- Holds the upper, fixed end of a vertical ball screw. Datum: rail centreline and the wall's face; heights are from that face.
- Screw axis: height 36. Bearings: two angular contact, 8 × 22 × 7, clamped by a plate with M3 holes on a 32 × 18 rectangle about the axis.
- Wall: a seat 1 deep and 58.2 wide with one reference flank, 29 to the right. M4 screws come through it at ±24.5.
- At the top of its travel the slider's tail runs in underneath, ±19 wide and up to height 20.5.
- A 10 mm buffer with an M4 × 5 stud faces the slider, 24.5 to the right, at height 21.
- Room: side walls at ±43, cover at height 53.5.
- Load: 310 N along the screw, both ways.
- 300 robots a year, one in each.

The slider's tail has to pass below the bearings, so the block becomes a bridge on two legs. The opening is ±20 mm wide and 22.5 mm high, which clears the tail by 1 and 2 mm. It leaves 2.5 mm of metal under the bearing bore, and 2 mm at the bore's lead-in, the thinnest place. The shoulder that takes the thrust is 2.4 mm thick: 310 N shears it at 1.9 MPa.

I mill it from 6061, 16 mm thick. Outline and bore are cut from above in one clamping, so the bore is true to the feet and the reference side. The bore is 13.6 mm deep for 14 mm of bearings: the pair stands 0.4 mm proud and the plate clamps it, not the block. Each bearing may be 0.12 mm narrower, and such a pair still stands 0.16 mm proud. In a bore 13.85 mm deep it would lie 0.09 mm below the face, unclamped.

The screw pulls 37 mm above the feet: 310 × 37 = 11.5 N m. On two legs of 9 × 16 mm that is 15 MPa. Over half the foot's 16 mm it asks about 720 N of each M4 screw, well within its preload. The foot threads are 14.5 mm deep and end below the buffer's.

The model, in build123d:

```python
"""Bearing block. Straddles the rail and holds the screw's two 708 bearings.
x runs to the left from the rail's centreline, y is the height from the wall's face, and z runs up the screw from the block's underside."""

import math
from collections import namedtuple
from build123d import *

UP = (0, 0, 1)
DOWN = (0, 0, -1)
BACK = (0, 1, 0)
FRONT = (0, -1, 0)
SIDES = (1, -1)
PITCH = {3: 0.5, 4: 0.7, 5: 0.8, 6: 1, 10: 0.75}  # M10 is a fine thread
DRILL_POINT = 140
LEAD_IN = 0.5
FIT = 0.02  # the bearings' sliding seat is this much over
Rail = namedtuple("Rail", "width height pitch top gap block_w block_l steel_l along across deep")
RAIL_15 = Rail(15, 10, 40, 16, 4, 32, 42.1, 26.7, 20, 25, 4)  # miniature profile rail 15
Guide = namedtuple("Guide", "plane rail length lanes blocks pose half grip")  # pose, half: middle and half length of what slides; grip: under its screws' heads
Z_STROKE = 100
HEAD_X, Z_BACK_Y, Z_HOME = -143, 412, 446
Z_GUIDE = Guide(Plane((HEAD_X, Z_BACK_Y, Z_HOME - Z_STROKE / 2), x_dir=UP, z_dir=FRONT), RAIL_15, 200, (0,), 22, Z_STROKE / 2, 37, 2.5)
SEAT = 1
BUFFER_STUD = 5
Z_BACK_T = 8
Z_MID = Z_GUIDE.plane.origin.Z
SCREW_W = 36
BLOCK_Z, BLOCK_T, BLOCK_HALF, BLOCK_NOTCH = 476, 16, 29, (20, 22.5)
FIXED_BEARING = (8, 22, 7)
RETAINER_BORE = 18
RETAINER_SCREWS = (32, 18)
NIP = 0.4  # a 708 pair of full width stands this much out of its seat, so that the retainer clamps narrower pairs too
SLIDER_TOP = 52
Z_BUFFER_AT = (-(BLOCK_HALF + BLOCK_NOTCH[0]) / 2, 21)


def grid(long, wide, z=0, x=0, y=0):
    """The four corners of a rectangle about (x, y)."""
    return [(x + i * long / 2, y + j * wide / 2, z) for i in SIDES for j in SIDES]


def facing(points, way, frame=Location()):
    """Places at the points, with -z along the way that a drill or a screw goes in."""
    frame = frame.location if isinstance(frame, Plane) else frame
    return [frame * Plane(p, z_dir=-Vector(way)).location for p in points]


def hole(points, way, *steps):
    """Cuts a round hole at each point; steps are (diameter, depth) along its wall."""
    wall = [(d / 2, 0, -deep) for d, deep in steps]
    floor = [(0, 0, wall[-1][2])] if steps[-1][0] else []
    tool = Solid.revolve(Face(Wire.make_polygon([(0, 0, 0), *wall, *floor])), 360, Axis.Z)
    with Locations(*facing(points, way)):
        add(tool, mode=Mode.SUBTRACT)


def point_of(d):
    return d / 2 / math.tan(math.radians(DRILL_POINT / 2))


def tapped(points, way, m, deep):
    """A blind thread: the core hole runs two pitches further and ends in the drill's point."""
    core, end = m - PITCH[m], deep + 2 * PITCH[m]
    hole(points, way, (m, 0), (m, deep), (core, deep), (core, end), (0, end + point_of(core)))


def outline(*corners, mode=Mode.ADD):
    """A polygon in a sketch; a corner (x, y, r) is rounded."""
    face = Face(Wire.make_polygon([c[:2] for c in corners]))
    for x, y, r in (c for c in corners if len(c) > 2):
        face = face.fillet_2d(r, [face.vertices().sort_by_distance((x, y, 0))[0]])
    add(face if face.normal_at().Z > 0 else -face, mode=mode)


def both_sides(*half):
    """Corners of an outline that is symmetric about x = 0, from those on the right."""
    return [*half, *((-c[0], *c[1:]) for c in reversed(half))]


BLOCK_SCREWS = [(BLOCK_Z + BLOCK_T / 2 - Z_MID, s * Z_BUFFER_AT[0], -Z_BACK_T) for s in SIDES]
RETAINER_HOLES = grid(*RETAINER_SCREWS)

_, d, wide = FIXED_BEARING
with BuildPart() as block:
    with BuildSketch():
        outline(*both_sides((*BLOCK_NOTCH, 3.5), (BLOCK_NOTCH[0], -SEAT), (BLOCK_HALF, -SEAT), (BLOCK_HALF, SLIDER_TOP, 6)))
    extrude(amount=BLOCK_T)
    hole([(0, SCREW_W, BLOCK_T)], DOWN, (d + 2 * LEAD_IN, 0), (d + FIT, LEAD_IN), (d + FIT, 2 * wide - NIP), (RETAINER_BORE, 2 * wide - NIP), (RETAINER_BORE, BLOCK_T))
    tapped([(v, SCREW_W + w, BLOCK_T) for v, w, _ in RETAINER_HOLES], DOWN, 3, 7)
    tapped([(v, -SEAT, BLOCK_T / 2) for _, v, _ in BLOCK_SCREWS], BACK, 4, 14.5)
    tapped([(*Z_BUFFER_AT, 0)], UP, 4, BUFFER_STUD + 1)

result = block.part
```
